A stiff page of a toddler's book needs a middle layer between two printed sheets of 0.2 mm. The sheets are 150 mm high, reach 150 mm from the fold and have 8 mm outer corners; the folds take up the first 0.5 mm. The layer also houses a press switch with fabric on top: a 36 mm disc, 1.15 mm thick in all, centred 96 mm from the fold and 29 mm below mid-height. The fabric shows through a 26 mm window in the upper sheet, must end just below the page so that stacked books don't press the switch, and can be squeezed a little under the sheet. The switch's 4 mm wide film tail enters at the fold, 4 mm below mid-height, runs straight for 32 mm, then turns to the disc with an 8 mm bend. 20,000 a year.

Thickness comes first. With 1 mm of board and the 0.2 mm sheet, the page's face lies 1.2 mm above the pocket's floor. The 1.15 mm stack ends 0.05 mm below it, so a book lying on top rests on the board. Under the sheet's margin the fabric is squeezed by 0.15 mm, which presses it to its glue.

Pocket and channel go right through, because a steel-rule die cuts only one depth; the lower sheet is their floor. Both have 0.5 mm of play on each side: the pocket is 37 mm across and the channel 5 mm wide. The board stays in one piece round them.

It starts 0.5 mm from the fold, to leave the hinge free, and has the sheets' 8 mm corners.

CAD program (CadQuery, mm):

```python
"""Spacer 1."""

import math

import cadquery as cq

PAGE = 150
CORNER_R = 8
SPACER_T = 1  # board inside a leaf
FOLD_X = 0.5  # the folds end and the boards begin here
FUR_D = 26  # window over a patch
PATCH_AT = {1: (96, -29), 2: (70, 40), 3: (110, 10), 5: (65, -45)}  # by leaf, for four sounds
PATCH_D = FUR_D + 10
TAIL_W = 4
TAIL_KNEE = 32
LANE_PITCH = 8  # the tails cross the spine side by side, over 60 mm from its open ends
LANE = {n: LANE_PITCH * (i - 1.5) for i, n in enumerate(sorted(PATCH_AT, key=lambda n: PATCH_AT[n][1]))}
POCKET_PLAY = 0.5


def page(start=FOLD_X):
    return (
        cq.Workplane("XY")
        .box(PAGE - start, PAGE, SPACER_T, centered=(False, True, False))
        .translate((start, 0, 0))
        .edges("|Z and >X")
        .fillet(CORNER_R)
    )


def key_outline(n, start, play=0):
    """The key as a solid of the spacer's thickness, with y = 0 on its lane."""
    x, y = PATCH_AT[n][0], PATCH_AT[n][1] - LANE[n]
    half = TAIL_W / 2 + play
    bend = math.atan2(y, x - TAIL_KNEE)
    dx, dy = -half * math.sin(bend), half * math.cos(bend)
    miter = half * math.tan(bend / 2)
    upper = (TAIL_KNEE - miter, half)
    lower = (TAIL_KNEE + miter, -half)
    # the side outside the bend gets the larger radius
    side = math.copysign(half, -bend)

    tail = (
        cq.Workplane("XY")
        .polyline([(start, half), upper, (x + dx, y + dy), (x - dx, y - dy), lower, (start, -half)])
        .close()
        .extrude(SPACER_T)
    )
    for knee, radius in ((upper, 2 * TAIL_W + side), (lower, 2 * TAIL_W - side)):
        tail = (
            tail.edges("|Z")
            .edges(cq.selectors.NearestToPointSelector((*knee, SPACER_T / 2)))
            .fillet(radius)
        )
    patch = cq.Workplane("XY").center(x, y).circle(PATCH_D / 2 + play).extrude(SPACER_T)
    return tail.union(patch)


def make_spacer(n=None):
    spacer = page()
    if n in PATCH_AT:  # pocket for patch and key, channel for the tail
        spacer = spacer.cut(key_outline(n, 0, POCKET_PLAY).translate((0, LANE[n], 0)))
    return spacer


result = make_spacer(1)
```
